Inside a limit-switch unit, three equal reduction steps slow a shaft down. Each step needs this wheel, so we use 3,000 a year.

It is driven by a 20-tooth pinion, module 0.5, 20° pressure angle, at a centre distance of 20 mm. It must turn the next pinion with it, and sits on that pinion's spigot: 5.53 mm in diameter and 3 mm long, ending at a shoulder formed by the pinion's teeth. The spigot's free end is the pair's running face, so it must stand proud of the wheel.

The fastest of the three turns at about 200 rpm. The load is only the friction of the train, a potentiometer and two small switch levers. The box is dry and closed, the teeth lightly greased. Smooth running matters, because play in the train shifts the switching point.

Centre distance and pinion settle the teeth: 2 × 20 / 0.5 − 20 = 60, a 3 to 1 step, 31 mm over the tips.

With almost no load, hardness isn't needed. Free-cutting brass C360 turns, reams and hobs quickly and doesn't rust, so the wheel needs no plating that would change its tooth thickness. At 3,000 a year, cut teeth also cost less than tooling for moulded or sintered ones, and run truer.

The wheel is a plain disc, 2.5 mm thick. Pushed up to the spigot's shoulder, it leaves 0.5 mm of spigot standing out as the running face. The bore is reamed to 5.5 mm, 0.03 mm under the spigot, so a press fit carries the torque without a pin or screw. The teeth are cut 0.06 mm thin at the pitch circle, and so are the driving pinion's, which gives each mesh 0.12 mm of backlash. Small chamfers on the bore help the press start straight.

The part in CadQuery (millimetres):

```python
"""Train wheel."""

import math
import cadquery as cq

FINE = 0.5
FINE_BACKLASH = 0.06
Z_LARGE = 60
FINE_WIDE = 2.5
CLUSTER_SPIGOT = 5.5


def polar(r, angle):
    return (r * math.cos(math.radians(angle)), r * math.sin(math.radians(angle)))


def gear_outline(module, teeth, backlash):
    """A 20 degree involute gear, square to its axis; a tooth stands on x."""
    pressure = math.radians(20)
    pitch_r = module * teeth / 2
    base, root, tip = pitch_r * math.cos(pressure), pitch_r - 1.25 * module, pitch_r + module
    middle, step = (root + tip) / 2, 360 / teeth

    def involute(a):
        return math.tan(a) - a

    def half(r):
        return math.degrees(
            math.pi / 2 / teeth - backlash / 2 / pitch_r + involute(pressure) - involute(math.acos(base / r))
        )

    outline = cq.Workplane("XY").moveTo(*polar(root, -half(root)))
    for a in (k * step for k in range(teeth)):
        outline = (
            outline.threePointArc(polar(middle, a - half(middle)), polar(tip, a - half(tip)))
            .lineTo(*polar(tip, a + half(tip)))
            .threePointArc(polar(middle, a + half(middle)), polar(root, a + half(root)))
            .lineTo(*polar(root, a + step - half(root)))
        )
    return outline.close()


wheel = (
    gear_outline(FINE, Z_LARGE, FINE_BACKLASH)
    .extrude(FINE_WIDE)
    .faces(">Z")
    .workplane(origin=(0, 0, 0))
    .hole(CLUSTER_SPIGOT)
)

# both rims of the bore
wheel = wheel.edges(cq.selectors.BoxSelector((-1, -1, -1), (1, 1, FINE_WIDE + 1))).chamfer(0.3)

result = wheel
```
